Four of these hold the top plate of a small quadcopter 25 mm above its bottom plate, so 1,200 are needed a year. Taking the bottom plate's top face as zero, each also carries the eye of a 2 mm thick guard, whose underside must lie at 15; the eye has a 3.6 mm hole and is 6 mm across. Above the eye, printed brackets with 3.47 mm bores are pushed on from the top and must grip. M2 screws come through both plates and reach 2.8 to 4 mm into the space between them. In a hard landing each standoff takes about 6 N along its length.

The height, the guard's seat and the brackets' grip all lie on one axis, so this is a turned piece. Aluminium 7075 keeps it light and holds an M2 thread in a thin wall.

The body is 3.5 across: it passes the 3.6 eye and grips a 3.47 bore by 0.03. A flange 4.5 across and 0.8 thick has its upper face at 15 and leaves a ledge of 0.45 all round under the eye.

Each end is tapped M2 for 5.6 in a hole 7.5 deep, more than the longest screw needs, and 10 mm stays solid between the holes. The wall round the thread is 0.75. Its 6.5 mm² carry 6 N at about 1 MPa. Small 0.15 chamfers at the ends help the brackets on.

The model, in OpenSCAD:

```openscad
// Standoff.

$fn = 96;

eps = 0.01;

M2 = 2;
M2_PITCH = 0.4;
POST_D = 3.5;
POST_L = 15;
STANDOFF_L = 25;
POST_THREAD = 5.6;
POST_DRILLED = 7.5;
POST_EDGE = 0.15;
FLANGE_D = 4.5;  // on each standoff, under the guard's eye
FLANGE_T = 0.8;
length = STANDOFF_L;
flange = POST_L;

// Round post with both end edges chamfered
module post_body() {
    r = POST_D / 2;
    rotate_extrude()
        polygon([
            [0, 0],
            [r - POST_EDGE, 0],
            [r, POST_EDGE],
            [r, length - POST_EDGE],
            [r - POST_EDGE, length],
            [0, length]
        ]);
}

// Threaded hole and its tap drill, going down from z = 0
module threaded_hole() {
    translate([0, 0, -POST_THREAD])
        cylinder(d = M2, h = POST_THREAD + eps);
    translate([0, 0, -POST_DRILLED])
        cylinder(d = M2 - M2_PITCH, h = POST_DRILLED + eps);
}

difference() {
    union() {
        post_body();
        if (flange > 0)
            translate([0, 0, flange - FLANGE_T])
                cylinder(d = FLANGE_D, h = FLANGE_T);
    }
    translate([0, 0, length])
        threaded_hole();
    rotate([180, 0, 0])
        threaded_hole();
}
```
